- Pin on which the front caster wheel of a 7 kg robotic mower rolls.
- Datum: the outer face of one fork leg, on the pin's axis.
- Fork: 39 mm over its two legs, each 3 mm thick, with 6.1 mm holes.
- Wheel: plastic, 31.8 mm long at its hub, with a 6.2 mm bore that widens to 6.5 mm at the ends. It turns on the pin.
- Load: 21 N standing, 62 N in a bump.
- Must stay in place under vibration, and come out for cleaning with hand tools.
- Wet grass, soil and grit all season.
- 60,000 a year.

A plastic wheel turning on a wet pin needs a smooth surface that doesn't rust, so the pin is stainless 304. At 60,000 a year it is headed from wire in one blow, and its groove is rolled, with almost no waste.

The shank is 6 mm, a free fit in wheel and fork. Taking the 62 N at mid-span between legs 36 mm apart, the bending stress is about 26 MPa, far below what the steel bears. The wheel's bore is narrowest at its middle, so a new wheel bears only on a short length there: over 5 mm, say, the 62 N gives 2 MPa, and the standing 21 N gives 0.7 MPa. Both are low for plastic, and fall toward 0.3 and 0.1 MPa as the bore beds in, so wear is slow, though grit will speed it.

A head 9 mm across and 2 mm thick stops the pin at one leg. Beyond the other, at 39.1 mm, a groove of 5 mm diameter takes a standard 0.7 mm retaining clip, which leaves 0.1 mm of end play. The pin runs on for 3 mm past the groove's near edge, so the groove has a sound shoulder, and its end is chamfered to find the holes.

CAD program (OpenSCAD, mm):

```openscad
// Caster axle.

$fn = 96;

axle_d = 6;
fork_y = 19.5;

axle_clip = 2 * fork_y + 0.1;
axle_groove = [5, 0.75];  // diameter, width

module axle() {
    r = axle_d / 2;
    clip = axle_clip;
    d = axle_groove[0];
    wide = axle_groove[1];

    rotate_extrude()
        polygon([
            // head
            [0, -2], [4.1, -2], [4.5, -1.6], [4.5, 0], [r, 0],
            // clip groove
            [r, clip], [d / 2, clip], [d / 2, clip + wide], [r, clip + wide],
            // chamfered tip
            [r, clip + 2.5], [r - 0.5, clip + 3], [0, clip + 3]
        ]);
}

axle();
```
